A cabinet's steel door must close against drips (IP31) on a body whose edge is a flat lip, 8 mm wide. The seal between them is to be designed.

- Measured from the door's centre, the lip's outer edge forms a rectangle of 424 x 654 mm.
- With the door shut, the gap between lip and door is 4 mm.
- The seal is carried by the door's inside. On the hinge side it has the room between a rail, which ends 201.5 mm from the centre, and the hinge leaves, which start at 215.5 mm.
- Two quarter-turn locks draw the door shut by hand, so the whole seal should push back with less than 200 N.
- The air is at -5 to 40 C outside and up to 55 C inside.
- Quantity: 1,000 a year.

The push on the locks decides the material. The lip is about 2.1 m long, so a foam that gives 10 kPa pushes with 0.01 x 8 x 2,100 = 170 N, under the 200 N allowed. Soft polyurethane foam does this when it is squeezed by a third. Over a gap of 4 mm that means a thickness of 6 mm.

The band is 12 mm wide and centred on the 8 mm lip. The lip may therefore sit 2 mm off to either side and still press on foam over its full width. Between rail and hinge leaves the band keeps 0.5 and 1.5 mm of room.

A steel-rule die cuts the frame in one piece, 428 x 658 mm outside, and it is glued to the door. Four separate strips would leave a joint at each corner where water could pass. The price is the middle of the sheet, 404 x 634 mm, which is left over.

The part in FreeCAD (millimetres):

```python
"""Door gasket."""

import FreeCAD as App
import Part
from FreeCAD import Vector

WIDTH = 460
HEIGHT = 690
GUTTER, LIP = 26, 8  # from the outside to the opening; the lip that meets the gasket
GASKET_W = 12
GASKET_T = 6
GASKET_CORNER = 4


def pads(z, wide, long, r):
    """Rectangles on the level z."""
    x, y = wide / 2, long / 2
    up = Vector(0, 0, 1)
    return Part.Face(Part.Wire([
        Part.makeLine(Vector(-x + r, -y, z), Vector(x - r, -y, z)),
        Part.makeCircle(r, Vector(x - r, -y + r, z), up, 270, 360),
        Part.makeLine(Vector(x, -y + r, z), Vector(x, y - r, z)),
        Part.makeCircle(r, Vector(x - r, y - r, z), up, 0, 90),
        Part.makeLine(Vector(x - r, y, z), Vector(-x + r, y, z)),
        Part.makeCircle(r, Vector(-x + r, y - r, z), up, 90, 180),
        Part.makeLine(Vector(-x, y - r, z), Vector(-x, -y + r, z)),
        Part.makeCircle(r, Vector(-x + r, -y + r, z), up, 180, 270),
    ]))


inset = 2 * GUTTER - LIP - GASKET_W
gasket = pads(0, WIDTH - inset, HEIGHT - inset, r=GASKET_CORNER).extrude(Vector(0, 0, GASKET_T))
opening = pads(0, WIDTH - inset - 2 * GASKET_W, HEIGHT - inset - 2 * GASKET_W, r=GASKET_CORNER)
gasket = gasket.cut(opening.extrude(Vector(0, 0, GASKET_T)))

result = gasket
Part.show(result)
```
